Each end of a stone-carving machine's bed needs a closing member that ties its two side beams together and shuts their open ends against slurry. Measured from the bed's centre plane and the floor, the beams are steel tubes with 8 mm walls and 12 mm corner radii, reaching from 850 to 950 mm on either side and from 265 to 415 mm high; the member must also back a thin stainless tray wall that spans 960 mm to either side and rises to 470 mm, while a water tub 220 mm high and 1000 mm wide slides in beneath the middle. Cutting forces of up to 0.8 kN rack the bed, trolleys knock against its ends, and 400 are needed a year.

The part has to tie, close and shield, and all three can be done in one plane, so it is a flat plate: 8 mm S235, laser-cut, with no bends. The thickness equals the beams' walls, so both sides of each weld heat alike.

The plate is 1920 mm wide and reaches from 470 mm down to 285 mm, which leaves 65 mm above the tub. The beams go down to 265 mm, so two tabs, each 100 mm wide, drop another 20 mm to close them. The tabs' lower corners have the tubes' 12 mm radius, and the weld runs round without a step.

The top corners are rounded to 15 mm where people walk past. All edges are broken by 0.3 mm. The plate is symmetrical, so one blank fits both ends of the bed.

CAD program (build123d, mm):

```python
"""Apron. It stands upright: x = 0 is the bed's centre plane, and z = 0 is the plate's top edge, 470 mm above the floor."""

import math
from build123d import *

def both(size, middle=0):
    return (middle - size, middle + size)


EDGE_BREAK = 0.3
BED_W = 1920
BED_TOP = 470
WALL = 8
TUBE_R = 12
APRON_H, APRON_R = 185, 15
SIDE_W, SIDE_H, SIDE_X, SIDE_Z = 100, 150, 900, 340


def outline(plane, *corners):
    """A sketch through corners (u, v), or (u, v, radius)."""
    points = [c[:2] for c in corners]
    if sum(a[0] * b[1] - a[1] * b[0] for a, b in zip(points, points[1:] + points[:1])) < 0:
        points.reverse()
    with BuildSketch(plane) as sketch:
        Polygon(*points, align=None)
        for u, v, radius in (c for c in corners if len(c) == 3):
            fillet(sketch.vertices().sort_by_distance((u, v, 0))[0], radius)
    return sketch.sketch


def break_edges(part, t, size, above=-math.inf):
    """Chamfers both sides of a sheet, t thick, along its outline and its openings; with above, from that height only."""
    if size:
        cut_faces = part.faces().filter_by(lambda f: f.area < t * f.outer_wire().length / 2)
        cut = {e: f for f in cut_faces for e in f.edges()}
        rim = [(e, f) for f in part.faces() - cut_faces for e in f.edges() if e in cut and not e.is_closed and e.center().Z > above - 0.01]
        chamfer([e for e, f in rim if abs(f.normal_at(e @ 0.5).dot(cut[e].normal_at(e @ 0.5))) < 0.5], size)


edge = EDGE_BREAK

tab, low = both(SIDE_W / 2, SIDE_X), SIDE_Z - SIDE_H / 2 - BED_TOP  # the tabs close the side beams
half = [(tab[0], -APRON_H), (tab[0], low, TUBE_R), (tab[1], low, TUBE_R), (tab[1], -APRON_H), (BED_W / 2, -APRON_H, 4), (BED_W / 2, 0, APRON_R)]
with BuildPart() as part:
    extrude(outline(Plane.XZ, *half, *[(-c[0], *c[1:]) for c in half[::-1]]), amount=WALL / 2, both=True)
    break_edges(part, WALL, edge)

result = part.part
```
